Design the body half of an electric bass that houses the controls. x runs outward from the centre line, z up from the tail, depth back from the fingerboard's glue plane.

Glue joint to the core: x = 39.5 − 0.009z; front arched to radius 800 from depth 3, back hollowed to 1,400 from depth 45; 8 × 35 dowels at z 30 and 328, depth 26. Pickups reach x 51, 38 long, at z 215 and 150, on foam at depths 22 and 21, with screws at x 46. The bridge (x 47, z 64 to 116, depth 5) must not touch. Its earth wire leaves the core at z 90, depth 27.

Four potentiometers, M7 bushes 10 long, bodies 10 deep, on one board: (x, z) 72,180; 72,135; 99,152; 99,107. Their knobs, 18.8 in diameter, reach down to depth 11. Jack: M12 barrel, 40 long, nut inside. Battery box: 24 × 56 × 27.6 under a 29.5 × 70 flange with four screws spaced 21.5 × 63, leads beneath. A 2 mm cover closes the back. Limit x 180; 1,000 yearly.

Everything electrical must go in without weakening the front. I rout ash from both sides, cut the cover's ledge in a tilted nest, and varnish it.

The control cavity opens to the back and stops at depth 18. Round seats cut from the front to depth 12 leave 6 mm of wood at each potentiometer, so a 10 mm bush still has room for washer and nut. The cover lies on a ledge 11.5 mm wide, less at the jack, tilted 3.8 degrees to follow the hollow back.

The jack passes through 23 mm of wood to a flat cut for its nut. The battery pocket is 3 mm deeper than the box, so the leads can run beneath it to a well and on through a 7 mm passage to the cavity. Nearly 9 mm of wood remains in front of it. Drilled passages bring in the pickup leads and the earth wire.

The bridge recess is 0.5 mm deeper than the bridge's underside, so the bridge doesn't touch.

The model, in CadQuery:

```python
"""Treble wing. Its cavity is screened with conductive paint, which the potentiometers' bodies earth.

Here x runs toward the bass side and y forward, so the wing lies at negative x, and a depth is a negative y.
"""

from math import atan, degrees, sin, sqrt, tan
import cadquery as cq

SCALE = 889
NUT_Z = 985
NUT_W = 46
BRIDGE_Z = NUT_Z - SCALE
BOARD_END = 310
BOARD_CORNER = 5
BODY = [(50, 0, 225), (123, 36, 125), (174, 96, 90), (145, 189, 500), (97, 282, 110), (133, 388, 475), (148, 443, 75), (134, 480, 26),
        (98, 496, 20), (85, 424, 100), (68, 363, 30), (27, 395, 29), (1, 405, 18), (-26, 366, 80), (-56, 344, 30), (-145, 404, 14),
        (-144, 369, 19), (-112, 317, 110), (-110, 244, 160), (-176, 90, 80), (-124, 25, 110), (-49, 0, 270)]
FRONT_Y, FRONT_R, FRONT_EDGE = -3, 800, 9  # the arched front
BACK_Y, BACK_R, BACK_EDGE = -45, 1400, 13  # the hollow back
CORE_HALF, CORE_TAPER, BLEND = 39.5, 0.009, 6.5
DOWEL_D, DOWEL_L, DOWEL_Y, DOWEL_ZS = 8, 35, -26, (30, 328)
NECK_TAPER, NECK_FLAT, RAW_TOP = 0.017, 2, 8 - 6 * 0
HEEL = [(BOARD_END, 23, 27, 39, 4), (330, 23, 27, 39, 4), (350, 22, 27, 39, 4), (365, 16, 26, 39, 5), (380, 7, 23, 38, 6), (392, 3, 19, 35, 7),
        (404, 2, 12, 27, 6), (416, 2, 5, 21, 3), (428, 2, 2.5, 18.7, 1), (440, 2, 2, 18, 0), (452, 2, 2, 18, 0)]
COVER_T = 2
BRIDGE_Y = -5
BASE_W = 94
BASE_FROM = -32
BASE_TO = 20
BASE_CORNER = 4
WING_RELIEF = 0.5
PICKUP = (102, 38, 20)
PICKUP_ZS = (215, 150)
PICKUP_TOPS = (5, 6)
PICKUP_SCREW_X = 46
FOAM_FITTED = 7
LEAD_X = -45
LEAD_DROP = 14.5
LEAD_Y = -27
LEAD_D = 6
EARTH = (-12, 90)
POTS = [(-72, 180), (-72, 135), (-99, 152), (-99, 107)]  # volume, balance, treble, bass
SEAT_Y = -12
SEAT_D = 22
CAVITY_Y = -18
LEDGE = 11.5
POT_HOLE = 8
COVER = [(-45.5, 31, 35), (-45.5, 217, 28), (-90, 227, 27), (-146, 115, 110), (-129, 36, 54)]
COVER_SCREWS = [(-71.5, 218.5), (-49.5, 133.5), (-70, 39), (-134, 78.5), (-123.5, 150.5)]
COVER_X, COVER_GAP, COVER_TILT = -93, 0.3, 3.8
BOX_AT = (-56.5, 282)
BOX_Y = BACK_Y - 0.3
FLANGE = (29.5, 70, 2.5)
BOX = (24, 56, 27.6)
BOX_SCREW = (10.75, 31.5)
LEAD_ROOM, WELL_D, PASSAGE_D, PASSAGE = 3, 10, 7, ((-66, -35, 205), (-57, -19, 252))  # the leads run under the box, into a well and to the cavity
JACK_AT = (-134, 40)
JACK_D = 12
JACK_WALL = 23
TO_FRONT, TO_BACK, TO_CORE = cq.Vector(0, 1, 0), cq.Vector(0, -1, 0), cq.Vector(1, 0, 0)


def plan(y):
    return cq.Workplane("XZ", origin=(0, y, 0))


def neck_half(z):
    return NUT_W / 2 + (NUT_Z - z) * NECK_TAPER


def core_half(z):
    return CORE_HALF - z * CORE_TAPER


def sag(x, radius):
    return radius - sqrt(radius**2 - x**2)


def rounded(outline, corners):
    """A closed outline from corners (u, v, radius)."""
    for i, (u, v, radius) in enumerate(corners):
        corner = cq.Vector(u, v)
        before = (cq.Vector(*corners[i - 1][:2]) - corner).normalized()
        after = (cq.Vector(*corners[(i + 1) % len(corners)][:2]) - corner).normalized()
        half = before.getAngle(after) / 2
        start = corner + before * (radius / tan(half))
        middle = corner + (before + after).normalized() * (radius / sin(half) - radius)
        end = corner + after * (radius / tan(half))
        outline = outline.lineTo(start.x, start.y) if i else outline.moveTo(start.x, start.y)
        outline = outline.threePointArc((middle.x, middle.y), (end.x, end.y))
    return outline.close()


def on_edge(x, z):
    """The place on the body's edge nearest to x, z, halfway between the rounds, and the way outward."""
    near = cq.Vertex.makeVertex(x, 0, z)
    arc = min(rounded(plan(0), BODY).val().Edges(), key=lambda e: e.distance(near))
    out = (cq.Vector(x, 0, z) - arc.arcCenter()).normalized()
    y = (FRONT_Y - sag(x, FRONT_R) - FRONT_EDGE + BACK_Y - sag(x, BACK_R) + BACK_EDGE) / 2
    return arc.arcCenter() + out * arc.radius() + cq.Vector(0, y, 0), out


def glue_face(y, z):
    """On the treble wing's glue face."""
    return cq.Vector(-core_half(z), y, z)


def quarter(start, end, centre, width, depth):
    """A quarter ellipse, stretched from a quarter of the unit circle."""
    start, end = cq.Vector(*start), cq.Vector(*end)
    arc = cq.Edge.makeThreePointArc(start, (start + end).normalized(), end)
    x, y, z = centre
    return arc.transformGeometry(cq.Matrix([[width, 0, 0, x], [0, depth, 0, y], [0, 0, 1, z]]))


def neck_section(z, half, treble, bass, depth, flat, ridge=0):
    """Straight sides and two quarter ellipses, which meet a flat on the back."""
    rim = [cq.Vector(x, y, z) for x, y in ((-half, -treble), (-half, RAW_TOP), (half, RAW_TOP), (half, -bass))]
    return cq.Wire.assembleEdges([
        *[cq.Edge.makeLine(a, b) for a, b in zip(rim, rim[1:])],
        quarter((1, 0), (0, -1), (ridge + flat, -bass, z), half - ridge - flat, depth - bass),
        cq.Edge.makeLine(cq.Vector(ridge + flat, -depth, z), cq.Vector(ridge - flat, -depth, z)),
        quarter((0, -1), (-1, 0), (ridge - flat, -treble, z), half + ridge - flat, depth - treble)])


def carved_body():
    """Core, heel and wings as they are when glued up."""
    slab = (
        rounded(plan(0), BODY).extrude(70)
        .intersect(cq.Workplane("XY", origin=(0, FRONT_Y - FRONT_R, -10)).circle(FRONT_R).extrude(520))
        .cut(cq.Workplane("XY", origin=(0, BACK_Y - BACK_R, -10)).circle(BACK_R).extrude(520))
        .faces("<Y").edges().fillet(BACK_EDGE)
        .faces(">Y").edges().fillet(FRONT_EDGE)
    )
    sections = [neck_section(z, neck_half(z), treble, bass, depth, NECK_FLAT, ridge) for z, treble, bass, depth, ridge in HEEL]
    heel = cq.Workplane(obj=cq.Solid.makeLoft(sections)).clean()
    heel = heel.faces("<Z").edges().sort(lambda e: e.Center().y)[-3:-1].fillet(BOARD_CORNER)

    def in_the_joint(edge):
        middle = cq.Vertex.makeVertex(*edge.positionAt(0.5).toTuple())
        return heel.val().distance(middle) < 0.001 and slab.val().distance(middle) < 0.001

    return heel.union(slab).edges().filter(in_the_joint).fillet(BLEND)


def pocket(y, x, z, width, length, radius, way):
    """A pocket with its floor at y, open to the front (way 1) or the back (way -1)."""
    return cq.Workplane("XZ", origin=(x, y, z)).rect(width, length).extrude(-60 * way).edges("|Y").fillet(radius)


pickup_floors = [(top - PICKUP[2] - FOAM_FITTED, z) for top, z in zip(PICKUP_TOPS, PICKUP_ZS)]
passage = cq.Vector(*PASSAGE[0]) - cq.Vector(*PASSAGE[1])
jack_at, jack_out = on_edge(*JACK_AT)
cover_at = (cq.Location((COVER_X, BACK_Y - sag(COVER_X, BACK_R) - 0.4, 0), (0, 0, 1), COVER_TILT)
            * cq.Location((0, 0, 0), (1, 0, 0), 90))
ledge = cq.Plane(cover_at * cq.Location((-COVER_X, 0, -COVER_T)))

# place, way out, diameter, depth
treble_holes = [
    *[(glue_face(DOWEL_Y, z), TO_CORE, DOWEL_D, DOWEL_L / 2 + 0.5) for z in DOWEL_ZS],
    *[(cq.Vector(-PICKUP_SCREW_X, y, z), TO_FRONT, 1.8, 14) for y, z in pickup_floors],
    *[(cq.Vector(x, SEAT_Y, z), TO_FRONT, POT_HOLE, SEAT_Y - CAVITY_Y + 1) for x, z in POTS],
    *[(ledge.toWorldCoords(p), ledge.zDir, 1.4, 11) for p in COVER_SCREWS],
    *[(cq.Vector(BOX_AT[0] + a * BOX_SCREW[0], BOX_Y, BOX_AT[1] + b * BOX_SCREW[1]), TO_BACK, 1.4, 11) for a in (-1, 1) for b in (-1, 1)],
    *[(cq.Vector(LEAD_X, y, z - LEAD_DROP), TO_FRONT, 8, y - LEAD_Y + 4) for y, z in pickup_floors],
    *[(glue_face(LEAD_Y, z - LEAD_DROP), TO_CORE, LEAD_D, 28) for z in PICKUP_ZS],
    (glue_face(LEAD_Y, EARTH[1]), TO_CORE, LEAD_D, 22),
    (cq.Vector(*PASSAGE[0]), passage.normalized(), PASSAGE_D, passage.Length),  # drilled from the control cavity, which has room for the chuck
    (jack_at, jack_out, JACK_D + 0.2, JACK_WALL + 1)]

# The treble side of the body, beside the core
treble_side = plan(0).polyline([(-core_half(-10), -10), (-core_half(520), 520), (-250, 520), (-250, -10)]).close().extrude(80)
wing = carved_body().intersect(treble_side)

# Pockets that are routed from the front
wing = wing.cut(pocket(BRIDGE_Y - WING_RELIEF, 0, BRIDGE_Z + (BASE_FROM + BASE_TO) / 2, BASE_W + 1, BASE_TO - BASE_FROM + 1, BASE_CORNER + 0.5, 1))
for y, z in pickup_floors:
    wing = wing.cut(pocket(y, 0, z, PICKUP[0] + 1, PICKUP[1] + 1, 4, 1))
wing = wing.cut(plan(SEAT_Y).pushPoints(POTS).circle(SEAT_D / 2).extrude(-60))

# Control cavity, with a flat for the jack's nut
nut = jack_at - jack_out * (JACK_WALL + 10)
nut_flat = pocket(CAVITY_Y, nut.x, nut.z, 20, 34, 6.5, -1).rotate(
    (nut.x, 0, nut.z), (nut.x, -1, nut.z), degrees(atan(jack_out.z / jack_out.x)))
wing = wing.cut(rounded(plan(CAVITY_Y), COVER).offset2D(-LEDGE).extrude(60).union(nut_flat))

# Battery box: its seat, its pocket and the well for its leads
x, z = BOX_AT
bottom = BOX_Y + BOX[2] + LEAD_ROOM
well_from, well_to = z - (BOX[1] + WELL_D) / 2, z - BOX[1] / 2 + WELL_D
wing = (
    wing.cut(pocket(BOX_Y, x, z, FLANGE[0] + 0.5, FLANGE[1] + 0.5, 3.75, -1))
    .cut(pocket(bottom, x, z, BOX[0] + 0.5, BOX[1] + 0.5, 4.25, -1))
    .cut(pocket(bottom, x, (well_from + well_to) / 2, WELL_D, well_to - well_from, WELL_D / 2 - 0.05, -1))
)

# Ledge for the cover
wing = wing.cut(rounded(cq.Workplane(ledge), COVER).offset2D(COVER_GAP).extrude(15))

for at, out, d, depth in treble_holes:
    wing = wing.cut(cq.Solid.makeCylinder(d / 2, depth + 0.5, at - out * depth, out))

result = wing
```
